A robot's base needs a carrier for its encoder board and motor connector that comes out of the rear together with the rear panel, so a dealer can work on the wiring outside.

Measure from the panel's inner face, the centre line and the base's floor. The carrier is held to the panel by what already passes through it: an M16 gland at +19, 61 high; an M25 gland at +12, 24 high; an M4 earth stud at +2, 45 high. Their threads have 1.5 mm to spare under the locknuts. The motor cable enters through an M20 gland at −18, 61 high, whose locknut is 26 mm across flats. It runs straight to a snap-in connector, 18 × 14 mm in section and 24 mm long, which should have about 30 mm of free cable behind it.

The board is 60 × 56 mm, with M3 holes on 52 × 48. The room is 68 mm wide. The carrier must be earthed. We need 600 a year.

One piece of 1.5 mm DC01 does it all: a 60 mm wide floor with two uprights, 75 mm high, bent from the same end of the blank.

The rear upright is 34 mm wide and lies against the panel. The two glands and the earth stud clamp it there, so it needs no screws of its own. It stops at −4, 1 mm from a flat of the motor gland's locknut, which must be held that way while the gland is turned from outside.

The second upright stands 50.5 mm further in and carries the motor connector in an 18.2 × 14.2 mm opening, in line with its cable. That leaves about 30 mm of cable between connector and gland. A 2 mm slit separates the uprights, so each bends on its own line.

Four 4.2 mm holes in the floor take clinched standoffs for the board. Laser cutting and a press brake suit 600 a year. The sheet is zinc plated, so it conducts where it is clamped and does not rust.

The part in FreeCAD (millimetres):

```python
"""Connector tray. The panel's inner face is x = 110.5, and the rear lies toward +x; y = 0 is the centre line, and z = 0 the base's floor.
The heights in GLANDS and REAR_EARTH count from the base's underside, 14 below that floor."""

import math

import FreeCAD as App
import Part
from FreeCAD import Vector

CLEAR = {3: 3.4, 4: 4.5, 5: 5.5, 6: 6.6}


def pairs(*places):
    """Each place, and its mirror image across the x axis."""
    return [(x, side * y) for x, y in places for side in (1, -1)]


BASE_FRONT = -48
BASE_L = 160
BASE_REAR = BASE_FRONT + BASE_L
FLOOR_Z = 14
PANEL_T = 1.5
GLANDS = {"air": (16, 0, 110), "motor": (20, -18, 75), "user": (16, 19, 75), "encoder": (25, 12, 38), "brake": (12, -23, 38)}  # thread, y, z
GLAND_PLAY = 0.3
TRAY_X, TRAY_HALF, TRAY_T = (-8, BASE_REAR - PANEL_T), 30, 1.5
UPRIGHT_X, UPRIGHT_Y, UPRIGHT_H, RELIEF, TRAY_GLANDS = 60, -6, 75, 2, ("user", "encoder")  # these two glands clamp the tray's back
BOARD_X = 24
BOARD_HOLES, CLINCH_D = pairs((-26, 24), (26, 24)), 4.2
COUPLER_SIZE, COUPLER_AT = (24, 18, 14), (GLANDS["motor"][1], GLANDS["motor"][2] - FLOOR_Z)
REAR_EARTH = (2, 59)


def angle_section(start, corner, height, t):
    """Side view of a sheet that runs along x and is bent up at an inside radius of one thickness."""
    bend = corner - 2 * t  # the bend's centre is at x = bend, z = 2 * t

    def line(x1, z1, x2, z2):
        return Part.LineSegment(Vector(x1, 0, z1), Vector(x2, 0, z2)).toShape()

    def arc(r):
        middle = Vector(bend + r * math.sqrt(0.5), 0, 2 * t - r * math.sqrt(0.5))
        return Part.Arc(Vector(bend, 0, 2 * t - r), middle, Vector(bend + r, 0, 2 * t)).toShape()

    return Part.Face(Part.Wire([
        line(start, 0, bend, 0),
        arc(2 * t),
        line(corner, 2 * t, corner, height),
        line(corner, height, corner - t, height),
        line(corner - t, height, corner - t, 2 * t),
        arc(t),
        line(bend, t, start, t),
        line(start, t, start, 0),
    ]))


TRAY_BACK_HOLES = [(GLANDS[name][0] + GLAND_PLAY, *GLANDS[name][1:]) for name in TRAY_GLANDS] + [(CLEAR[4], *REAR_EARTH)]  # size, y, z

back = angle_section(TRAY_X[0], TRAY_X[1], UPRIGHT_H, TRAY_T).translated(Vector(0, TRAY_HALF, 0))
back = back.extrude(Vector(0, -(TRAY_HALF - UPRIGHT_Y - RELIEF), 0))
upright = angle_section(TRAY_X[0], UPRIGHT_X, UPRIGHT_H, TRAY_T).translated(Vector(0, UPRIGHT_Y, 0))
upright = upright.extrude(Vector(0, -(TRAY_HALF + UPRIGHT_Y), 0))
# the floor is whole as far as the slit between its two uprights
floor = Part.makeBox(UPRIGHT_X - 3 * TRAY_T - TRAY_X[0], RELIEF, TRAY_T, Vector(TRAY_X[0], UPRIGHT_Y, 0))
tray = back.multiFuse([upright, floor]).removeSplitter()

coupler_w, coupler_h = COUPLER_SIZE[1] + 0.2, COUPLER_SIZE[2] + 0.2
cuts = [Part.makeBox(4 * TRAY_T, coupler_w, coupler_h,
                     Vector(UPRIGHT_X - 2 * TRAY_T, COUPLER_AT[0] - coupler_w / 2, COUPLER_AT[1] - coupler_h / 2))]
for d, y, z in TRAY_BACK_HOLES:
    cuts.append(Part.makeCylinder(d / 2, TRAY_T, Vector(TRAY_X[1] - TRAY_T, y, z - FLOOR_Z), Vector(1, 0, 0)))
for x, y in BOARD_HOLES:
    cuts.append(Part.makeCylinder(CLINCH_D / 2, TRAY_T, Vector(BOARD_X + x, y, 0)))

result = tray.cut(cuts).removeSplitter()
Part.show(result)
```
